- Part of a welded robot arm whose two side frames are each made of chords. This piece joins two chords and holds the end of the beam on which the lifting actuators act.
- Datum: the point on top of the front chord that lies square below the beam's centre line.
- The front chord is straight. The other chord's underside lies 77 mm above it at the datum and rises forward at 11.2 degrees, to a kink 23 mm ahead.
- Both chords are 30 mm wide. Each has a 3 mm vent hole at the datum, which opens into this piece.
- The beam is 40 mm square and butts against the inner face, from 5 to 45 mm above the front chord.
- Through the beam each side gets up to 7.8 kN, and up to 310 N·m of twist about the beam's axis, with the actuators at their peak.
- 80 a year; outdoor use.

Twist from the beam bends this strut in the plane of the side frame, so it needs depth along the arm. A 40 × 30 × 3 mm tube of 6061-T6 gives 4.07 cm³ that way. Even if one section took the whole 310 N·m, the stress would be 76 MPa, below the roughly 110 MPa that this alloy keeps beside a weld.

The 40 mm depth also equals the beam's, so the beam's end lands fully on the strut's face. The 30 mm width equals the chords', which keeps the frame's sides flush. Forward of the datum the strut takes 20 of the 23 mm before the kink.

It is sawn from stock tube. The lower end is square; the upper is mitred at 11.2 degrees to lie against the rising chord. That makes it 81 mm long at the front edge and 73 at the back. It has no holes: the chords' vent holes let the hot air out as it is welded shut.

The part in FreeCAD (millimetres):

```python
"""Long strut. The origin is the datum, in the middle of the chord's width; x runs up the strut, and y backward along the arm."""

import math
import FreeCAD as App
import Part
from FreeCAD import Vector

BAR = 40
CHORD_W = 30
CHORD_H = 20
CHORD_WALL = 3
BEAM_AT = (407, 25)
APEX = (430, 92)


def cos(degrees):
    return math.cos(math.radians(degrees))


def tan(degrees):
    return math.tan(math.radians(degrees))


def outline(corners, z=0):
    """A polygon on a level plane."""
    points = [Vector(x, y, z) for x, y in corners]
    return Part.Face(Part.makePolygon(points + points[:1]))


def box_tube(w, h, wall, xs):
    """A length of tube along x, w wide in y and h high in z."""
    length = xs[1] - xs[0]
    outer = Part.makeBox(length, w, h, Vector(xs[0], -w / 2, -h / 2))
    inner = Part.makeBox(length, w - 2 * wall, h - 2 * wall, Vector(xs[0], wall - w / 2, wall - h / 2))
    return outer.cut(inner)


CHORD_FOOT = Vector(BAR / 2, CHORD_H / 2 + 0.5, 0)
CHORD_APEX = Vector(APEX[0], APEX[1], 0)
RISE = math.degrees(math.atan2(CHORD_APEX.y - CHORD_FOOT.y, CHORD_APEX.x - CHORD_FOOT.x))


def strut_length(u):
    return CHORD_FOOT.y + (u - CHORD_FOOT.x) * tan(RISE) - CHORD_H / 2 / cos(RISE)


length = strut_length(BEAM_AT[0])
start = 0
end = -RISE
deep = BAR

h = deep / 2
tube = box_tube(deep, CHORD_W, CHORD_WALL, (-h, length + h))
ends = outline([(-h * tan(start), -h), (length - h * tan(end), -h), (length + h * tan(end), h), (h * tan(start), h)], -CHORD_W)
tube = tube.common(ends.extrude(Vector(0, 0, 2 * CHORD_W)))

result = tube
Part.show(result)
```
